This cover surrounds the lifting disc of a warehouse robot. Drinks and oils leak from the shelves above, and none may reach the electrics below. 2,000 a year, silver.

Datum: the floor under the disc's axis, in mm.
- Disc: 395 radius, rim from z 252 to 271; rises 60.
- Lift: everything within 335 radius comes up through the middle.
- Aluminium posts: tops z 234, M5 threads, at (±364, ±118) and (±200, ±288).
- Drain pipes: 10 bore, tops z 230, at (±155, ±318).
- Side and end panels: they clip to studs that you carry at (±388, ±192) and (±190, ±440), at z 219. The seam with them runs from z 248 at the sides' middle down to 213, and up to 237 at the ends.

The body is 830 wide with ends of 530 radius. It is fitted at about 20 °C and sees 5 to 40 °C.

Any joint in this ring could leak, so it is one piece, some 830 by 1000 mm. With bosses, spouts and a lip to form, and 2,000 a year to spread the mould over, it is injection moulded in ABS and painted.

The wall round the disc leaves 4.4 mm. At its foot a deck runs inward at z 234 and rests on the posts. A lip 8 mm high along its inner edge makes it a gutter that holds about 1 litre. Four spouts hang 8 mm into the drain pipes. The opening of 338 mm radius clears the lift by about 3 mm.

Walls are 3.5 mm. The well's wall is 2.5 mm, since it runs into the outer shoulder at each side. Eight bosses reach down to z 219 for the panels' studs.

ABS grows more than the aluminium below: over 20 K, 0.44 mm at the farthest post. The M5 screws therefore pass holes of about 6.5 mm.

The eight screw holes lie in the gutter's floor, and under plain heads liquid would seep down the posts. Each screw therefore has a steel washer of 16 mm, faced with NBR, under its head. It clears the lip by 1.6 mm. Rubber settles, so the screws have a locking patch.

The panels end 1 mm below the rim, and what runs down the shoulder would enter that gap. A strip of soft closed-cell nitrile foam, 3 mm wide and 2 mm thick, is bonded under the whole rim, flush with its outer edge, and the panels squeeze it to 1 mm. It is bevelled to 1 mm at its outer edge, so that the side panels slide in under it and don't roll it off.

Over each end an arc blunts the rim. Its centre lies 17 mm beyond the disc's axis, which leaves at least 2.5 mm of rim above the panels' edges. An arc about the axis itself would stop about 1 mm short of them at the corners, where the foam would touch nothing.

The joints between side and end panels are 1 mm wide too, and start at the rim's four low points, where liquid gathers. The panels' designer is asked to close them with the same strip; until then liquid can get in there.

The model, in build123d:

```python
"""Top shell. One unbroken ring round the disc."""

import functools
import math
from build123d import *

WIDTH = 830
HEIGHT = 275
END_R, CORNER_R = 530, 35                    # the ends are arcs about the turning axis
SIDE_CROWN = 17000                           # radius of the sides in plan, which is their draft
WALL = 3.5
SHOULDER_TOP = (392, 271)                    # radius and height at which the shoulder's curve starts, under the disc
SHOULDER = {0: (403, 268, 426, 222), 10: (407, 267, 433, 220), 20: (422, 263, 457, 211), 30: (454, 255, 496, 192),
            40: (491, 243, 545, 179), 50: (502, 240, 547, 181), 60: (504, 241, 548, 182), 70: (505, 242, 548, 184),
            80: (506, 243, 548, 185), 90: (506, 243, 548, 185)}      # degrees from the side: its knee and its foot
ARCH_TOP, ARCH_END, SEAM_KNEE, SEAM_NOSE = 248, (262, 213), (292, 222), (508, 237)      # the top shell's rim: y, z
SHELL_R, SHELL_Y = 518, 17                   # an arc about this y blunts the rim over the nose, and keeps it above the panels' edges for the foam strip
WELL_R, DECK_R, DECK_Z = 399.5, 338, 234     # the deck under the disc
WELL_WALL = 2.5                              # thin, since it runs into the shoulder at each side
DECK_SCREWS = ((364, 118), (200, 288))
DECK_LIP, DRAIN_AT = (3, 8), (155, 318)      # the deck is a gutter, piped through the floor inside all wheel tracks
SPOUT = (4.5, 3, 222)
TAB_Z = 219
PANEL_HOLE = 6.5                             # the holes for the posts' screws leave room for ABS to grow; washers faced with NBR seal them
SIDE_TAB, END_TAB = (388, 192), (190, 440)


def tan(degrees):
    return math.tan(math.radians(degrees))


def polar(r, degrees, about=(0, 0)):
    return about[0] + r * math.cos(math.radians(degrees)), about[1] + r * math.sin(math.radians(degrees))


def four(x, y, about=(0, 0)):
    return [(about[0] + a * x, about[1] + b * y) for a, b in ((1, 1), (-1, 1), (-1, -1), (1, -1))]


def turned(*profile):
    """A solid of revolution about z through (radius, z) points."""
    with BuildPart() as body:
        with BuildSketch(Plane.XZ):
            Polygon(*profile, align=None)
        revolve(axis=Axis.Z)
    return body.part


def frustum(radius, z0, z1, draft):
    """Of that radius at z0, narrowing toward z1."""
    return turned((0, z0), (radius, z0), (radius - abs(z1 - z0) * tan(draft), z1), (0, z1))


def side_x(y):
    return WIDTH / 2 - y * y / (2 * SIDE_CROWN)


def plan(inset=0, end_r=END_R):
    """The body's outline from above."""
    with BuildSketch() as outline:
        Circle(end_r - inset)
        for side in (1, -1):
            with BuildLine():
                a, b = (side * (side_x(600) - inset), -600), (side * (side_x(600) - inset), 600)
                ThreePointArc(a, (side * (WIDTH / 2 - inset), 0), b)
                Polyline(b, (side * 600, 600), (side * 600, -600), a)
            make_face(mode=Mode.SUBTRACT)
        fillet([v for v in outline.vertices() if abs(v.Y) > 100], CORNER_R - inset)
    return outline.sketch


def shoulder_section(degrees, inset):
    """What lies above the shoulder, in the upright plane at that angle from the right side."""
    row = SHOULDER[min(abs(degrees), abs(180 - degrees))]
    top, knee, foot = Vector(*SHOULDER_TOP), Vector(*row[:2]), Vector(*row[2:])
    roof, bevel = ((b - a).normalized().rotate(Axis.Z, -90) for a, b in ((top, knee), (knee, foot)))
    top, knee, foot = top + roof * inset, knee + (roof + bevel) * (inset / (1 + roof.dot(bevel))), foot + bevel * inset
    upright = Plane(origin=(0, 0, 0), x_dir=(*polar(1, -degrees), 0), z_dir=(*polar(1, -degrees - 90), 0))
    return upright * Wire([Edge.make_bezier(top, knee, knee, foot), Edge.make_line(foot, (foot.X, 300)),
                           Edge.make_line((foot.X, 300), (top.X, 300)), Edge.make_line((top.X, 300), top)])


@functools.cache
def skin(inset=0):
    """The solid that all covers are cut from: the front half and both sides."""
    with BuildPart() as body:
        extrude(plan(inset), amount=SHOULDER_TOP[1] - 1.5 - inset)
        split(bisect_by=Plane.XZ.offset(-290))
        add(Solid.make_loft([shoulder_section(a, inset) for a in range(-50, 231, 10)]), mode=Mode.SUBTRACT)
    return body.part


def above_seam(lift=0):
    """All that lies above the top shell's rim."""
    nose = (700, SEAM_NOSE[1] + (700 - SEAM_NOSE[0]) * (SEAM_NOSE[1] - SEAM_KNEE[1]) / (SEAM_NOSE[0] - SEAM_KNEE[0]))
    with BuildPart() as room:
        with BuildSketch(Plane.YZ.shift_origin((0, 0, lift))):
            with BuildLine():
                right = [ARCH_END, SEAM_KNEE, nose, (700, 340)]
                Polyline(*right, *[(-y, z) for y, z in right[::-1]])
                ThreePointArc((-ARCH_END[0], ARCH_END[1]), (0, ARCH_TOP), ARCH_END)
            make_face()
        extrude(amount=600, both=True)
    return room.part


SNAP_STUDS = four(*SIDE_TAB) + four(*END_TAB)


@functools.cache
def top_shell_outside():
    with BuildPart() as body:
        add(skin())
        deck, lip = DECK_Z + WALL, DECK_R + DECK_LIP[0]
        add(turned((0, HEIGHT), (WELL_R, HEIGHT), (WELL_R - (HEIGHT - deck) * tan(1.5), deck), (lip, deck), (lip - 0.3, deck + DECK_LIP[1]), (0, deck + DECK_LIP[1])), mode=Mode.SUBTRACT)
        add(Pos(0, SHELL_Y) * frustum(SHELL_R, 170, HEIGHT, 1), mode=Mode.INTERSECT)
    return body.part


@functools.cache
def top_shell_reach():
    """All above its rim, and the well for the disc, which dips below the arch."""
    with BuildPart() as room:
        add(above_seam())
        add(frustum(WELL_R + WELL_WALL, HEIGHT, DECK_Z, 1.5))
    return room.part


@functools.cache
def top_shell_zone():
    """The top shell's front half is what this holds of the skin."""
    with BuildPart() as room:
        add(skin(WALL))
        add(frustum(WELL_R + WELL_WALL, HEIGHT, DECK_Z, 1.5), mode=Mode.SUBTRACT)
    with BuildPart() as zone:
        add(top_shell_reach())
        add(room.part, mode=Mode.SUBTRACT)
        with Locations(*SNAP_STUDS):
            add(frustum(4.8, HEIGHT, TAB_Z, 0.6))
        add(frustum(DECK_R, DECK_Z - 1, HEIGHT, 2), mode=Mode.SUBTRACT)
        with Locations(*SHELL_POSTS):
            add(frustum(PANEL_HOLE / 2, DECK_Z - 1, DECK_Z + 6, 1), mode=Mode.SUBTRACT)
        with Locations(*DRAINS):
            add(frustum(SPOUT[0], DECK_Z + 1, SPOUT[2], 0.6))
            add(frustum(SPOUT[1], SPOUT[2] - 1, DECK_Z + 6, 0.6), mode=Mode.SUBTRACT)
        for at, depth in ((SIDE_TAB, 32), (END_TAB, 24)):
            with Locations(*four(*at)):
                add(frustum(1.7, TAB_Z - 1, TAB_Z + depth, 0.55), mode=Mode.SUBTRACT)
        split(bisect_by=Plane.XZ)
    return zone.part


SHELL_POSTS = four(*DECK_SCREWS[0]) + four(*DECK_SCREWS[1])
DRAINS = four(*DRAIN_AT)

with BuildPart() as shell:
    add(top_shell_outside())
    add(top_shell_zone(), mode=Mode.INTERSECT)
    mirror(about=Plane.XZ)

result = shell.part
```
